A robot's moving link bolts to this disc, which sits on the output shaft of a servo. Levels in mm from the shaft's end, outward positive.
- Shaft: 25-tooth servo spline, 5.9 outside, 5.3 root, level −4.3 to −0.5, then a 4.8 nose. M3 thread inside for a 6 mm screw with a 4.8 head; at least 4.5 must engage.
- Link: flat seat 22 across at level −1.4, eight M2 screws on a 16 circle, which thread into the disc, centring hole of 8.
- Servo cover: fixed face at level −3.65, with an 11.6 opening; a bearing ring lies inside it at −4.2.
- Torque 6.55 N·m at stall, either way, plus 66 N sideways.
- Dealers must be able to remove it with a screwdriver.
- 1,500 a year.

The spline is the point to check in a light metal. At stall it carries 6.55 N·m / 2.8 mm = 2,340 N, spread over 25 teeth about 0.25 mm high and 3.1 mm long: some 120 MPa, well under the yield of aluminium 6061-T6. The hub therefore reaches back through the cover's opening to level −4.0, to use nearly the whole spline.

The disc is turned, then broached, drilled and tapped, and anodised. A 5.4 mm pilot bore with a 0.4 mm lead guides first the broach and later the shaft. The fit is a push fit, so the disc comes off by hand.

It seats on the shaft's end under a 1.3 mm roof, through which the M3 screw clamps it with 4.7 mm of thread.

The plate is 2 mm thick, nearly five turns of M2, and runs 0.25 mm clear of the cover. The hub's 8 mm front stands 2.7 mm out of the seat and centres the link. Its foot has a 0.2 mm fillet, which at the seat's level would hold a sharp-edged hole up to 0.2 mm off the seat. The fillet therefore lies in a groove round the hub, 0.5 mm wide and 0.3 mm deep, and the link's hole needs no chamfer. The groove leaves 1.7 mm of plate round the hub, which the stall torque loads in shear with 6.55 N·m / 4 mm / (2π × 4 mm × 1.7 mm), some 38 MPa.

CAD program (FreeCAD, mm):

```python
"""Drive disc. Stands on the back of its hub, which is the brief's level -4.0, with Z outward.

Names in _Z are levels from the servo's middle, where the shaft's end lies at 21.4.
"""

import math
import FreeCAD as App
import Part
from FreeCAD import Vector

EDGE = 0.2  # broken edges
LEAD = 0.3  # lead-in of seats
MOUNT_LEAD = 0.1  # chamfer of the tapped holes
SPLINE_D, SPLINE_ROOT_D, SPLINE_TEETH, SPLINE_MODULE, SPLINE_ANGLE = 5.9, 5.3, 25, 0.225, 30  # the 25T servo spline
SPLINE_Z = (17.1, 20.9)
SHAFT_END_Z = 21.4
SPLINE_PILOT_D, SPLINE_TIP_PLAY, SPLINE_LEAD = 5.4, 0.03, 0.4  # a push fit on the flanks
DISC_D, DISC_CIRCLE, DISC_HOLES, DISC_HOLE_D = 22, 16, 8, 2
DISC_Z = (18, 20)
HUB_D = 8
HUB_Z = 22.7
HUB_R = 0.2
GROOVE_D, GROOVE_DEPTH = 9, 0.3  # sinks the fillet at the hub's foot below the link's seat
HUB_BACK_Z = 17.4
CENTRE_HOLE_D = 3.2


def polar(r, a):
    return Vector(r * math.cos(a), r * math.sin(a), 0)


def seat(d, mouth, floor, lead=LEAD):
    """The room of a flat-bottomed bore with a lead-in at its mouth."""
    start = Vector(0, 0, mouth)
    way = Vector(0, 0, math.copysign(1, floor - mouth))
    bore = Part.makeCylinder(d / 2, abs(floor - mouth), start, way)
    return bore.fuse(Part.makeCone(d / 2 + lead, d / 2, lead, start, way)).removeSplitter()


SPLINE = (SPLINE_MODULE, SPLINE_TEETH, 0, 0, SPLINE_ANGLE)


def half_tooth(gear, r):
    """Half the angle that an involute tooth spans at radius r."""
    module, teeth, shift, thinning, angle = gear
    pressure = math.radians(angle)
    local = math.acos(min(1, module * teeth / 2 * math.cos(pressure) / r))
    return (math.pi / 2 + 2 * shift * math.tan(pressure) - thinning / module) / teeth + math.tan(pressure) - pressure - math.tan(local) + local


def spline_through(points):
    curve = Part.BSplineCurve()
    curve.interpolate(points)
    return curve.toShape()


def gear_outline(gear, inside, outside):
    """Involute teeth, the first on +X."""
    teeth, root, tip = gear[1], inside / 2, outside / 2
    flank = [(r, half_tooth(gear, r)) for r in (root + (tip - root) * k / 6 for k in range(7))]
    pitch = 2 * math.pi / teeth
    edges = []
    for a in (i * pitch for i in range(teeth)):
        rise = [polar(r, a - h) for r, h in flank]
        fall = [polar(r, a + h) for r, h in flank[::-1]]
        edges += [
            spline_through(rise),
            Part.Arc(rise[-1], polar(tip, a), fall[0]).toShape(),
            spline_through(fall),
            Part.Arc(fall[-1], polar(root, a + pitch / 2), polar(root, a + pitch - flank[0][1])).toShape(),
        ]
    return Part.Face(Part.Wire(edges))


def circles(shape):
    return [e for e in shape.Edges if isinstance(e.Curve, Part.Circle)]


back, face, hub, floor, teeth = (z - HUB_BACK_Z for z in (*DISC_Z, HUB_Z, SHAFT_END_Z, SPLINE_Z[1] + 0.1))
disc = Part.makeCylinder(DISC_D / 2, face - back, Vector(0, 0, back))
disc = disc.cut(Part.makeCylinder(GROOVE_D / 2, GROOVE_DEPTH, Vector(0, 0, face - GROOVE_DEPTH)))  # the hub fills its middle
disc = disc.fuse(Part.makeCylinder(HUB_D / 2, hub)).removeSplitter()
disc = disc.makeChamfer(EDGE, [e for e in circles(disc) if e.Curve.Radius > HUB_D or e.CenterOfMass.z > face + EDGE])
disc = disc.makeFillet(HUB_R, [e for e in circles(disc) if e.Curve.Radius < HUB_D and abs(e.CenterOfMass.z - face + GROOVE_DEPTH) < EDGE])
disc = disc.cut(seat(SPLINE_PILOT_D, 0, floor, SPLINE_LEAD))
disc = disc.cut(gear_outline(SPLINE, SPLINE_ROOT_D, SPLINE_D + SPLINE_TIP_PLAY).extrude(Vector(0, 0, teeth)))
disc = disc.cut(Part.makeCylinder(CENTRE_HOLE_D / 2, hub + 1))
disc_hole = seat(DISC_HOLE_D, face, back, MOUNT_LEAD)
for i in range(DISC_HOLES):
    disc = disc.cut(disc_hole.translated(polar(DISC_CIRCLE / 2, 2 * math.pi * i / DISC_HOLES)))

result = disc.removeSplitter()
Part.show(result)
```
